Please design the wall that closes the rear of a tracked carrier's welded hull. Heights are from the ground, y from the middle plane, left positive.

- The hull's sides have their inner faces at y ±197; the floor's top is at 187 and the hull's upper edge at 548.
- A 12 mm thick tower is welded to the rear face at y 0, from 187 to 548. An actuator pulls it down with 10 kN, 110 mm behind the wall; braces and floor take the tilting.
- Cooling air leaves here: at least 80 cm2. Two splash plates shade y 92 to 186 on each side, from 447 to 543.
- Cable glands: M12 at y -76 and M16 at y 76, both at 520.
- A radio receiver sits behind, on four M3 screws 76 x 46 apart, centred at y -100, height 400.

It meets rain and thrown soil. We need 100 a year.

The wall has to close the hull, carry the tower and let air out. A flat plate does all three: 394 x 361 mm, laser-cut from 3 mm S235 and welded in along the floor and both sides.

The tower's weld runs the full height, so 10 kN spreads into the sheet on both sides of it: 10,000 / (2 x 361 x 3) = 4.6 MPa of shear. Thicker sheet would bring nothing there.

For the air I cut six upright slots on each side, 80 x 10 mm, which open 93 cm2 in all. They lie at y 99 to 179 and from 455 to 535 high, so the splash plates overlap them by 7 mm at the sides and 8 mm above and below. The webs between them are 4 mm wide.

The gland holes are 0.2 mm over their threads. The receiver's four holes are tapped M3 in the sheet, which saves nuts inside the hull.

The model, in CadQuery:

```python
"""Rear wall, drawn flat: x runs left from the carrier's middle plane, y up from the ground, z forward from the wall's rear face."""

import cadquery as cq

HULL_T = 3
HULL_Y = 197
FLOOR_Z = 187
HULL_TOP = 548
LOUVRE, LOUVRE_Z, LOUVRE_Y = (80, 10), 495, range(104, 175, 14)
WALL_HOLE_Y, WALL_HOLE_Z = 76, 520  # the radio's lead on the right, the actuator's on the left
RECEIVER_AT, RECEIVER_SCREWS = (-100, 400), (76, 46)
LOOM_GLAND = (16, 20, 24, 10.5, 22, 5)
SIGNAL_GLAND = (12, 15, 21, 7, 18, 5)
SIDES = (-1, 1)  # right, left

result = (
    cq.Workplane("XY")
    .rect(2 * HULL_Y, HULL_TOP - FLOOR_Z)
    .extrude(HULL_T)
    .translate((0, (FLOOR_Z + HULL_TOP) / 2, 0))
)

receiver_screws = (
    cq.Workplane("XY", origin=(*RECEIVER_AT, 0))
    .rarray(*RECEIVER_SCREWS, 2, 2)
    .circle(3 / 2)
    .extrude(HULL_T)
)
signal_hole = (
    cq.Workplane("XY")
    .center(-WALL_HOLE_Y, WALL_HOLE_Z)
    .circle((SIGNAL_GLAND[0] + 0.2) / 2)
    .extrude(HULL_T)
)
loom_hole = (
    cq.Workplane("XY")
    .center(WALL_HOLE_Y, WALL_HOLE_Z)
    .circle((LOOM_GLAND[0] + 0.2) / 2)
    .extrude(HULL_T)
)
louvres = (
    cq.Workplane("XY")
    .pushPoints([(s * y, LOUVRE_Z) for s in SIDES for y in LOUVRE_Y])
    .slot2D(*LOUVRE, angle=90)
    .extrude(HULL_T)
)

result = result.cut(receiver_screws).cut(signal_hole).cut(loom_hole).cut(louvres)
```
